Three slides in the machine find their zero when something opaque enters a slotted optical switch. One part should serve all three.

Measure from the axis of its M3 screw, on the slide's flat side face; "ahead" is toward the switch. The slide's own leading edge is 8 mm ahead. The slot is 4 mm wide, from 1.5 mm inside the side face's plane to 2.5 mm outside it. On two slides the slot runs along the travel: it lies 9 to 15 mm ahead at home, its middle must be passed, and its floor is 4.5 mm below the axis. On the third the slot faces the slide: its mouth is 10 mm ahead at home, its floor 18 mm, and at least 4 mm must enter. No load besides its own weight. 900 a year.

The slot runs from −1.5 to +2.5 mm about the mounting face, so a flat plate 1 mm thick sits exactly in its middle, with 1.5 mm free on each side. No bend is needed. I laser-cut it from aluminium 5052, which is opaque and stiff enough, and tumble off the burr.

Length comes from both kinds of switch. The tongue reaches 14.5 mm ahead of the screw. On the first two slides that is 2.5 mm past the slot's middle. On the third it enters by 4.5 mm and stops 3.5 mm short of the floor.

It is 7 mm wide, centred on the screw, so its lower edge clears the slot's floor by 1 mm. The 3.4 mm hole has 1.8 mm of metal on each side, and 5 mm of plate lies behind its centre. Corners are rounded to 1 mm.

CAD program (CadQuery, mm):

```python
"""Flag."""

import cadquery as cq

CLEARANCE = {2: 2.4, 2.5: 2.9, 3: 3.4, 4: 4.5, 5: 5.5}

flag = (
    cq.Workplane("XY")
    .box(19.5, 7, 1, centered=(False, True, False))
    .translate((-5, 0, 0))
    .edges("|Z")
    .fillet(1)
    .cut(cq.Workplane("XY").circle(CLEARANCE[3] / 2).extrude(1))
)

result = flag
```
